This upright plate holds the rear end of a small motor that lies across a toy car.

Positions are from the motor's axis, which is 27.6 mm above the ground.
- Motor: 17 g, 20.1 mm in diameter, with flats 15.1 mm apart above and below. It is pushed in endwise and must neither turn (up to 2 N mm when stalled) nor lift.
- Floor: 2.5 mm thick, top 8.1 mm below. A slot 2.5 mm wide runs from its rear edge to 11.7 mm ahead of the axis; the part slides in from behind and must not lift.
- Tail board: front face 26.35 mm behind, with a slot 5 mm high and 2.5 mm wide centred 10.1 mm below.
- Wheel axle: 2 mm thick, 13.3 mm behind and 9.6 mm below. It is laid in from underneath and turns freely.
- Cell holder: back face 20.2 mm ahead, underside 3.85 mm below. Stop it from sliding back.
- 50,000 a year, no glue.

Everything here lies in one upright plane, so one flat piece can do it all: 2.5 mm plywood, cut by laser.

At the front, a fork 2.5 mm high and 8.8 mm deep slides over the floor as the plate enters the floor's own slot. With the tab in the tail board, the plate can no longer lift. The mouth of the fork is rounded out to lead in. The toe above it reaches 2.75 mm up the holder's back and stops it.

The axle gets a slot 4 mm wide, open at the bottom, which leaves 1 mm round the wire.

The motor's seat is 0.3 mm larger than the can, so the can slides in endwise. The can's lower flat takes the torque. Four round barbs press 0.15 mm into the path of the curved sides and remove the play. The seat is open at the top, but two claws reach 6 mm above the axis, where the gap is 16.5 mm. The can is 20.1 mm wide and cannot rise through it.

CAD program (OpenSCAD, mm):

```openscad
// Cradle. x runs to the car's rear and y up, from the ground midway between the axles; the motor's axis is at MOTOR.

$fn = 96;

PLY = 2.5;
TAB = 5;
GRIP = 0.3;  // tight and clear fits in the wood, which the laser cuts within 0.1
GAP = 0.3;
WHEELBASE = 90;
FLOOR_Z = 17;
FLOOR_TOP = FLOOR_Z + PLY;
FLOOR_MID = FLOOR_Z + PLY / 2;
TAIL_TAB = [59.3, 27];
FRAME_Z = 14;
TOE_Z = 26.5;
FORK_Y = 20;
FRAME_TAB_Z = 17.5;
SHAFT_D = 2;
WHEEL_D = 36;
REAR = [WHEELBASE / 2, WHEEL_D / 2];
FINE = 0.5;
COARSE = 1;
PINION_TEETH = 16;
IDLER_TEETH = 56;
IDLER_PINION_TEETH = 10;
GEAR_TEETH = 23;
MOTOR_D = 20.1;
MOTOR_FLATS = 15.1;
MOTOR = [31.7, 27.6];
FIRST = FINE * (PINION_TEETH + IDLER_TEETH) / 2;
SECOND = COARSE * (IDLER_PINION_TEETH + GEAR_TEETH) / 2;
SPAN = REAR - MOTOR;
RISE = acos((pow(FIRST, 2) + pow(norm(SPAN), 2) - pow(SECOND, 2)) / (2 * FIRST * norm(SPAN)));
HEADING = atan2(SPAN.y, SPAN.x) + RISE;
IDLER = MOTOR + [cos(HEADING), sin(HEADING)] * FIRST;  // at both centre distances
HOLDER_W = 44;
HOLDER = [1, -9.5];
HOLDER_BACK = HOLDER.y + HOLDER_W / 2 - 1;
eps = 0.01;

// A rectangle given by its edges.
module between(x0, x1, y0, y1) {
    translate([min(x0, x1), min(y0, y1)])
        square([abs(x1 - x0), abs(y1 - y0)]);
}

// An outline given by its right half.
module symmetric(points) {
    polygon(concat(
        points,
        [for (i = [len(points) - 1 : -1 : 0]) [-points[i].x, points[i].y]]
    ));
}

// A tab that points to +y before it is turned. It tapers to lead in, and a round barb on each edge crushes in the slot.
module tab_at(place, tab = TAB, turn = 0) {
    top = tab / 2 - PLY / tan(76);
    translate(place) rotate(turn) {
        polygon([
            [-tab / 2, -PLY / 2 - eps],  // rooted in the plate
            [tab / 2, -PLY / 2 - eps],
            [tab / 2, -PLY / 2],
            [top, PLY / 2],
            [-top, PLY / 2],
            [-tab / 2, -PLY / 2]
        ]);
        for (side = [-1, 1])
            translate([side * (tab + GRIP - 2) / 2, 0])
                circle(r = 1);
    }
}

module motor_outline(more = 0) {
    intersection() {
        circle(d = MOTOR_D + more);
        square([MOTOR_D + more, MOTOR_FLATS + more], center = true);
    }
}

// a fork takes the floor, a tab enters the tail board, and the toe stops the holder
module frame_base() {
    back = TAIL_TAB.x - PLY / 2;
    difference() {
        union() {
            children();
            polygon([
                [HOLDER_BACK, FRAME_Z],
                [back, FRAME_Z],
                [back, FRAME_TAB_Z + 4],
                [IDLER.x, TOE_Z],
                [HOLDER_BACK, TOE_Z]
            ]);
            tab_at([TAIL_TAB.x, FRAME_TAB_Z], turn = -90);
        }
        between(HOLDER_BACK, FORK_Y + GAP, FLOOR_Z, FLOOR_TOP);
        // lead-in
        translate([HOLDER_BACK, FLOOR_MID])
            circle(r = PLY / 2 + 0.6);
        // the axle passes freely
        hull()
            for (side = [-1, 1])
                translate([REAR.x, FRAME_Z + side * (REAR.y - FRAME_Z)])
                    circle(r = SHAFT_D);
    }
}

// four barbs grip the can of a size 130 motor
module motor_seat() {
    difference() {
        children();
        translate(MOTOR) motor_outline(GAP);
    }
    for (start = [-25, 25], turn = [0, 180])
        translate(MOTOR)
            rotate(start + turn)
                translate([(MOTOR_D - GRIP) / 2 + 1, 0])
                    circle(r = 1);
}

module cradle() {
    linear_extrude(PLY)
        motor_seat()
            frame_base()
                translate(MOTOR)
                    symmetric([[14, -3], [13.5, 3], [11.5, 6]]);
}

cradle();
```
